- Two of these hold the upper pin of a lift actuator on a floor scrubber. One actuator raises the scrub deck, another the squeegee.
- Datum: top of the steel chassis plate. The pair stands along the edges of a 47 mm wide opening through which the actuator passes.
- Pin: 8 mm, lying across both ears. While lifting, its axis is 68 mm above the plate.
- At work the tool must float on its own weight, 15 mm each way at the actuator. The actuator therefore runs on, and its pin must be free to rise by 30 mm from the lifting position.
- Load: up to 1,000 N downward on the pair, only in the lifting position.
- Damp air, some splashes.
- 1,600 a year.

Floating and lifting can share one feature: an upright slot. Its foot carries the pin under load, and its 30 mm of travel lets the actuator overrun until the pin stands in the middle, with 15 mm free each way.

The slot is 8.4 mm wide, so the pin slides freely and laser cutting is accurate enough. The ear is 5 mm S235, welded to the chassis and coated with it. Each ear takes 500 N, which is 500/(8 × 5) = 12.5 MPa under the pin.

The outline tapers from 64 mm at the weld to 28 mm at the top. The broad foot steadies the ear lengthwise, and there are still 12 mm of steel beside the slot's upper end. It stands 113 mm high, which closes the slot with about 10 mm, so the pin cannot leave it when the tool rides up over a bump.

The model, in CadQuery:

```python
"""Actuator ear, drawn lying flat: x runs along the weld, y is the height over the chassis plate, z the thickness.
BASE_TOP, DECK_Z, HOOD_TOP and ACTUATOR_PIN_Z are heights over the floor."""

import cadquery as cq

BASE_TOP = 235
PLATE = 5
DECK_Z = BASE_TOP + PLATE
HOOD_TOP = 96
PIN_D = 8
LUG_RISE = 22
ACTUATOR_L = 190
FLOAT = 15

ACTUATOR_PIN_Z = HOOD_TOP + LUG_RISE + ACTUATOR_L

rise = ACTUATOR_PIN_Z - DECK_Z
top = rise + 2 * FLOAT + 15
ear = (
    cq.Workplane("XY")
    .polyline([(-32, 0), (32, 0), (14, top), (-14, top)])
    .close()
    .extrude(PLATE)
    .edges("|Z and >Y")
    .fillet(10)
)
# at work the actuator runs on until its pin stands in the middle of this slot, and the load floats on its own weight
slot = (
    cq.Workplane("XY")
    .center(0, rise + FLOAT + 0.2)
    .slot2D(2 * FLOAT + PIN_D + 0.4, PIN_D + 0.4, 90)
    .extrude(PLATE)
)

result = ear.cut(slot)
```
